At the lower end of a grab's push rod, this part shares the rod's force between two links, one for each jaw. With the rod's axis as datum, the rod ends in a stub 14 mm across and 15.9 mm long with a 5 x 24 mm cross pin at mid-height, and the links, 6.35 mm thick with round ends of 6.5 mm radius, turn on 6 mm pins 35 mm to either side, parallel to the cross pin. A catch that forces the jaws apart puts 2.0 kN on each link, nearly along the rod. It works in sea water and silt, and 100 are made a year.

The part is a short beam loaded at both ends, in sea water, with pins moving in it: stainless 316. I cut the outline from 15.88 mm plate, which matches the stub's length, then mill the forks and ream the holes in line.

The middle is a 25 mm boss, long enough for the 24 mm cross pin. At the bore 11 mm of width are left, less the pin's hole. The full 2,000 N × 35 mm = 70 N m would give 156 MPa there, below the 205 MPa at which 316 yields.

The arms are 12.7 mm wide. Slots of 6.6 mm leave each link 0.25 mm of play and two ears of about 3 mm, which bear 55 MPa on the pin. Each slot starts 25 mm from the axis with a round end and is full width from 28.3 mm, just before the link's end at 28.5 mm. Radii of 6.35 mm join arms and boss.

The model, in CadQuery:

```python
"""Crosshead. z along the rod, y along the pins."""

import cadquery as cq

PRESS = 0.02
LINK_PIN_D = 6
FORK_GAP = 6.6
CROSSHEAD_PIN_X, CROSSHEAD_HALF, CROSSHEAD_H, CROSSHEAD_W, CROSSHEAD_BOSS_R, FORK_ROOT = 35, 42, 15.88, 12.7, 12.5, 25
ROD_STUB_R = 7
ROD_PIN_D = 5

crosshead = (
    cq.Workplane("XY")
    .box(2 * CROSSHEAD_HALF, CROSSHEAD_W, CROSSHEAD_H)
    .union(cq.Workplane("XY").circle(CROSSHEAD_BOSS_R).extrude(CROSSHEAD_H / 2, both=True))
    .edges("|Z")
    .filter(lambda e: abs(e.Center().x) < CROSSHEAD_BOSS_R)
    .fillet(CROSSHEAD_W / 2)
)

slot_x = FORK_ROOT + CROSSHEAD_HALF / 2
forks = (
    cq.Workplane("XY")
    .pushPoints([(-slot_x, 0), (slot_x, 0)])
    .slot2D(CROSSHEAD_HALF, FORK_GAP)
    .extrude(CROSSHEAD_H, both=True)
)

result = (
    crosshead.cut(forks)
    .copyWorkplane(cq.Workplane("XY", origin=(0, 0, CROSSHEAD_H / 2)))
    .hole(2 * ROD_STUB_R)
    .copyWorkplane(cq.Workplane("XZ", origin=(0, -CROSSHEAD_W / 2, 0)))
    .pushPoints([(-CROSSHEAD_PIN_X, 0), (CROSSHEAD_PIN_X, 0)])
    .hole(LINK_PIN_D)
    .copyWorkplane(cq.Workplane("XZ", origin=(0, -CROSSHEAD_BOSS_R, 0)))
    .hole(ROD_PIN_D - PRESS)
)
```
